A drone's pilot looks through a small bullet camera, 16 mm across with 26 mm of body to hold, which this housing carries on the sloping bonnet, looking ahead and about 6° below the horizon. The bonnet is 2.5 mm thick and falls 11.7° toward the nose; from the housing's origin on it, the nose's corner is 61 mm ahead, with a rounding of 26.5 mm radius that begins 40 mm ahead, a 6 mm hole for the camera's lead lies 18 mm aft, and two 3.4 mm holes lie 10 mm aft and 22 mm to each side. The camera weighs 14 g, rain and washing spray hit it from ahead, and 150 are needed a year.

An angled bore, a hidden cable way and a low fairing in one piece would need side cores in a mould. At 150 a year it is printed from PA12 powder, which needs no supports.

The camera sits in a barrel 26 mm across with a 16.3 mm bore, 26 mm deep. The barrel tilts up 5.85° from the bonnet, half its slope, and so looks as far below the horizon. The wall, 4.85 mm thick above the bore, protects the camera, and the 0.15 mm gap round it takes sealant.

Round the barrel lies a low body, 64 × 84 mm and 11 mm high, that slopes down to 2 mm at the front. A channel 6 mm wide in its underside leads the cable from the bore to the bonnet's hole, so none shows. Alone, it would miss a lead that leaves the middle of the camera's back, as is usual: the channel's roof lies 3.85 mm below the bore's axis there, and the camera fills the bore to its closed end. So a slot 6 mm wide runs 8 mm on from that end, and from 3 mm above the axis down into the channel. In it a 2 mm lead can turn down at a radius of 8 mm, four times its thickness, and 2 mm of the barrel still closes the slot behind. The lead is threaded through before the housing is screwed down.

Two blind 2.3 mm pilots, 8 mm deep, take tapping screws from inside the bonnet and leave the top closed. Nothing in the part itself seals its foot, and spray that creeps under it would run through the bonnet's holes. So the housing is screwed down on a bead of sealant that goes all round the foot's edge; it also fills the 0.1 mm gap at the front, where the foot reaches 2 mm past the start of the nose's rounding. Six low ribs run along the front.

CAD program (OpenSCAD, mm):

```openscad
// Camera housing.

$fn = 96;

NOSE_Y = -598;
BONNET = [[-400, 158], [NOSE_Y, 117]];
LEAD_HOLE_D = 6;
PILOT = [64, 84, 11];
PILOT_SCREWS = [[-22, 10], [22, 10]];
PILOT_HOLE_Y = 18;
PILOT_BARREL_D = 26;
PILOT_D = 16;
PILOT_L = 26;
PILOT_Z = 12;
PILOT_FRONT = -40;
PILOT_SLOT_TOP = 3;  // above the bore's axis
PILOT_SLOT_H = 10;   // down into the cable way
PILOT_SLOT_L = 8;    // on from the bore's end
PILOT_RIBS = [17, 23, 29];
PILOT_RIB_W = 2.5;
PILOT_RIB_H = 2;

BONNET_SLOPE = atan2(BONNET[0][1] - BONNET[1][1], BONNET[0][0] - BONNET[1][0]);

width = PILOT[0];
length = PILOT[1];
tall = PILOT[2];
eps = 0.01;

// The camera's axis: its front is at z = 0 and the barrel runs down from there.
module pilot_eye() {
    translate([0, PILOT_FRONT, PILOT_Z + 2])
        rotate([90 - BONNET_SLOPE / 2, 0, 0])
            children();
}

// A side profile, drawn in y and z, extruded evenly about x = 0.
module side_profile(points, w) {
    rotate([90, 0, 90])
        linear_extrude(w, center = true)
            polygon(points);
}

module foot() {
    side_profile([
        [-length / 2, 0], [length / 2, 0], [length / 2, tall - 3],
        [0, tall], [-length / 4, tall], [-length / 2, 2]
    ], width);
}

module rib() {
    side_profile([
        [-length / 2, 0], [-length / 8, 0], [-length / 8, tall],
        [-length / 4, tall + PILOT_RIB_H], [-length / 2, 2 + PILOT_RIB_H]
    ], PILOT_RIB_W);
}

module barrel() {
    h = PILOT_L + PILOT_SLOT_L + 2;
    pilot_eye()
        translate([0, 0, -h])
            cylinder(d = PILOT_BARREL_D, h = h);
}

difference() {
    union() {
        foot();
        for (x = PILOT_RIBS, side = [1, -1])
            translate([side * x, 0, 0])
                rib();
        barrel();
    }

    // flat underside
    translate([-width, -length, -2 * tall])
        cube([2 * width, 2 * length, 2 * tall]);

    pilot_eye() {
        translate([0, 0, -PILOT_L])
            cylinder(d = PILOT_D + 0.3, h = PILOT_L + eps);

        // the lead turns down here, behind the camera
        translate([-LEAD_HOLE_D / 2, PILOT_SLOT_TOP - PILOT_SLOT_H, -PILOT_L - PILOT_SLOT_L])
            cube([LEAD_HOLE_D, PILOT_SLOT_H, PILOT_L + PILOT_SLOT_L]);
    }

    // cable way
    translate([-LEAD_HOLE_D / 2, PILOT_FRONT + PILOT_L - LEAD_HOLE_D / 2, -eps])
        cube([LEAD_HOLE_D, PILOT_HOLE_Y - PILOT_FRONT - PILOT_L + LEAD_HOLE_D, tall - 3.5 + eps]);

    // the screws draw the foot down on a bead of sealant all round its edge
    for (p = PILOT_SCREWS)
        translate([p[0], p[1], -eps])
            cylinder(d = 2.3, h = tall - 3 + eps);
}
```
